The turntable of a pneumatic gripper has two parallel cylinders in one body. This part closes the end without air ports. Positions are from the middle of the bottom edge of the body's 70 x 40 mm end face.

- Cylinders: 21 mm bores at 16.5 mm left and right, 18 up.
- Air ducts: 3.5 mm, at 27 left and right, 29.5 up. Each must feed the cylinder on the opposite side.
- Body threads: M5, 10.5 deep, at 11.5 left and right, 35 up, and at 28.5 left and right, 4.5 up.
- Each bore and its neighbouring duct share a 2 mm nitrile gasket: a 26 mm disc with a 7.5 mm ear. Squeeze it by about a fifth.
- Switches slide past into 4.25 mm grooves in both sides, 2.55 deep to centre, 12 and 24 up.
- Stay within the body's outline.
- 0.5 MPa, at worst 0.7; coolant outside.
- 200 a year.

The difficulty is crossing two air paths inside one plate. I mill it from 6061, 12 mm thick, and drill the crossings, which avoids a second plate and another seal.

From each duct a 3.8 mm riser, slanted by 10 degrees, leads to a 4.8 mm cross hole that runs to the opposite bore. One cross hole lies 12 mm up and the other 24, so they pass each other. Both start from the floor of a switch groove. Risers are 30 mm deep and cross holes 38, just under eight diameters, so the drills stay on course. Pressed steel balls, 4 and 5 mm, close the four outer ends, and the 5 mm ones stay out of the switches' way.

The gasket pockets are 1.55 mm deep, which squeezes 2 mm rubber by 0.45 mm while the cap seats metal to metal. Notches lower the screw heads to 7 mm above the joint, so M5 x 16 screws get 9 mm of thread. Open slots 5 mm wide let the switches through.

The part in FreeCAD (millimetres):

```python
"""End cap. The origin is the middle of the joint face's bottom edge; x runs across, y up and z out from the body.

The names BORE_, DUCT_ and SWITCH_ keep the body's own axes: there Y is across and Z is up.
"""

import math
import FreeCAD as App
import Part
from FreeCAD import Vector

UP = Vector(0, 0, 1)
DOWN = Vector(0, 0, -1)
BREAK = 0.3
DRILL_POINT, JIG_POINT = 140, 118


class Holes:
    """Like holes in one face: drilled or reamed to d for depth, with a broken edge unless sink gives the mouth's diameter."""

    def __init__(self, kind, d, depth, facing, points, through=False, sink=None, jig=False):
        self.kind = kind
        self.d = d
        self.depth = depth
        self.facing = facing
        self.points = points
        self.through = through
        self.sink = sink
        self.jig = jig

    @property
    def drill_d(self):
        return self.d if self.kind == "drill" else round(self.d - 0.2 + 0.001, 1)

    @property
    def point(self):
        if self.through:
            return 0
        return self.drill_d / 2 / math.tan(math.radians((JIG_POINT if self.jig else DRILL_POINT) / 2))

    @property
    def mouth(self):
        return self.sink if self.sink is not None else self.d + 2 * BREAK


def polar(radius, angle, z=0):
    return Vector(radius * math.cos(math.radians(angle)), radius * math.sin(math.radians(angle)), z)


def both(size):
    return -size, size


TABLE_W = 70
TABLE_H = 40
CAP_T = 12
BORE_Y = 16.5
BORE_Z = 18
SWITCH_GROOVE_IN = 2.55
SWITCH_ZS = BORE_Z + 6, BORE_Z - 6
SWITCH_Y = TABLE_W / 2 - SWITCH_GROOVE_IN
DUCT_D, DUCT_Y, DUCT_Z = 3.5, 27, 29.5  # air ducts along the body
CAP_SCREWS = [(y, z) for half, z in ((11.5, 35), (28.5, 4.5)) for y in both(half)]
CAP_CORNER, CAP_GROOVE_W, NOTCH_W, NOTCH_FLOOR = 1, 5, 9.5, 7
GASKET_POCKET = 1.55
GASKET_PLAY = 0.15
GASKET_D = 26
GASKET_EAR_D = 7.5
GASKET_NECK_R = 3
CAP_HOLES = Holes("drill", 5.5, CAP_T, DOWN, [Vector(y, z, 0) for y, z in CAP_SCREWS], through=True)
CROSS_Z, CROSS_PLUG, RISER_PLUG, PLUG_PRESS = 5, 5, 4, 0.03
CROSS_D, CROSS_L, RISER_D, RISER_L, RISER_SLANT, RISER_FOOT_X = CROSS_PLUG - 0.2, 38, RISER_PLUG - 0.2, 30, 10, 20  # no drill cuts deeper than 8 diameters
CROSS_MOUTH_X, CROSS_MOUTH_Y, RISER_CLEAR = 9.3, 4.2, 0.4
DUCT_MOUTHS = Holes("drill", DUCT_D, CROSS_Z + 1.5, DOWN, [Vector(y, DUCT_Z, 0) for y in both(DUCT_Y)], sink=0)
CROSS_MOUTHS = Holes("drill", 5, CROSS_Z + 1.5, DOWN, [Vector(-side * CROSS_MOUTH_X, BORE_Z + side * CROSS_MOUTH_Y, 0) for side in both(1)], sink=0)
CROSS_HOLES = [Holes("drill", CROSS_D, CAP_GROOVE_W / 2 + CROSS_L, Vector(side, 0, 0), [Vector(side * SWITCH_Y, z, CROSS_Z)], sink=0, jig=True)
               for side, z in zip(both(1), SWITCH_ZS[::-1])]
RISERS = [Holes("drill", RISER_D, RISER_CLEAR + RISER_L, polar(1, angle), [Vector(x, y, CROSS_Z) + polar(RISER_CLEAR, angle)], sink=0, jig=True)
          for x, y, angle in ((-DUCT_Y, TABLE_H, 90 + RISER_SLANT), (RISER_FOOT_X, 0, -90 - RISER_SLANT))]
CROSS_PLUG_DEPTH, RISER_PLUG_DEPTH = (CAP_GROOVE_W + CROSS_PLUG) / 2, RISER_CLEAR + RISER_PLUG / 2 + 0.1
CROSS_SEATS = [Holes("ream", CROSS_PLUG - PLUG_PRESS, CROSS_PLUG_DEPTH + 1.5, h.facing, h.points, sink=0, jig=True) for h in CROSS_HOLES]
RISER_SEATS = [Holes("ream", RISER_PLUG - PLUG_PRESS, RISER_PLUG_DEPTH + 1.5, h.facing, h.points, sink=0, jig=True) for h in RISERS]


def section(points):
    """A half section about z through (radius, z) points."""
    corners = [Vector(r, 0, z) for r, z in points]
    return Part.Face(Part.makePolygon(corners + corners[:1]))


def hole_shape(holes):
    r, mouth = holes.d / 2, holes.mouth / 2
    points = [(0, 0)] + ([(mouth, 0), (r, r - mouth)] if mouth else [(r, 0)])
    points += [(r, -holes.depth), (0, -holes.depth - holes.point)]
    return section(points).revolve(Vector(0, 0, 0), UP, 360)


def drill(body, *sets):
    for holes in sets:
        shape = hole_shape(holes)
        turn = App.Rotation(UP, holes.facing)
        for p in holes.points:
            body = body.cut(shape.transformed(App.Placement(p, turn).toMatrix()))
    return body


def slot(center, point, width, height):
    """A slot about center, with the middle of one end's arc at point."""
    far = center * 2 - point
    tip = (point - center).normalize() * (width / 2)
    across = Vector(-tip.y, tip.x, 0)
    a, b, c, d = point + across, point - across, far - across, far + across
    outline = Part.Wire([
        Part.Arc(a, point + tip, b).toShape(),
        Part.LineSegment(b, c).toShape(),
        Part.Arc(c, far - tip, d).toShape(),
        Part.LineSegment(d, a).toShape(),
    ])
    return Part.Face(outline).extrude(UP * height)


def cap_outline():
    x, c = TABLE_W / 2, CAP_CORNER
    points = [(c - x, 0), (x - c, 0), (x, c), (x, TABLE_H - c),
              (x - c, TABLE_H), (c - x, TABLE_H), (-x, TABLE_H - c), (-x, c)]
    corners = [Vector(px, py, 0) for px, py in points]
    return Part.Face(Part.makePolygon(corners + corners[:1]))


def gasket_outline(side=1, play=0):
    """Round one bore and its duct, with the bore's centre at the origin."""
    bore_r, ear_r, neck_r = GASKET_D / 2 + play, GASKET_EAR_D / 2 + play, GASKET_NECK_R - play
    ear = Vector(side * (DUCT_Y - BORE_Y), DUCT_Z - BORE_Z, 0)
    gap = ear.Length
    u = ear * (1 / gap)
    v = Vector(-u.y, u.x, 0)
    # centres of the neck fillets, which touch both circles from outside
    along = (gap ** 2 + (bore_r + neck_r) ** 2 - (ear_r + neck_r) ** 2) / (2 * gap)
    off = math.sqrt((bore_r + neck_r) ** 2 - along ** 2)
    necks = []
    for s in both(1):
        center = u * along + v * (s * off)
        on_bore = center * (bore_r / (bore_r + neck_r))
        on_ear = ear + (center - ear) * (ear_r / (ear_r + neck_r))
        middle = center + ((on_bore + on_ear) * 0.5 - center).normalize() * neck_r
        necks.append((on_bore, middle, on_ear))
    (bore_a, middle_a, ear_a), (bore_b, middle_b, ear_b) = necks
    return Part.Face(Part.Wire([
        Part.Arc(bore_a, middle_a, ear_a).toShape(),
        Part.Arc(ear_a, ear + u * ear_r, ear_b).toShape(),
        Part.Arc(ear_b, middle_b, bore_b).toShape(),
        Part.Arc(bore_b, u * -bore_r, bore_a).toShape(),
    ]))


def notch_edge(z):
    """The cap's edge that the notch of a screw at height z opens to."""
    return TABLE_H if z > BORE_Z else 0


def cap_blank():
    cap = cap_outline().extrude(UP * CAP_T)
    for side in both(1):
        for z in SWITCH_ZS:
            cap = cap.cut(slot(Vector(side * TABLE_W / 2, z, 0), Vector(side * SWITCH_Y, z, 0), CAP_GROOVE_W, CAP_T))
    cap = cap.removeSplitter()
    cap = cap.makeChamfer(BREAK, [e for e in cap.Edges if e.CenterOfMass.z > CAP_T - 0.01])
    for y, z in CAP_SCREWS:
        cap = cap.cut(slot(Vector(y, notch_edge(z), NOTCH_FLOOR), Vector(y, z, NOTCH_FLOOR), NOTCH_W, CAP_T))
    for side in both(1):
        pocket = gasket_outline(side, GASKET_PLAY).extrude(UP * GASKET_POCKET)
        cap = cap.cut(pocket.translated(Vector(side * BORE_Y, BORE_Z, 0)))
    return drill(cap, CAP_HOLES)


blank = cap_blank()
cap = drill(blank, DUCT_MOUTHS, CROSS_MOUTHS, *CROSS_SEATS, *RISER_SEATS, *CROSS_HOLES, *RISERS)

result = cap.removeSplitter()
Part.show(result)
```
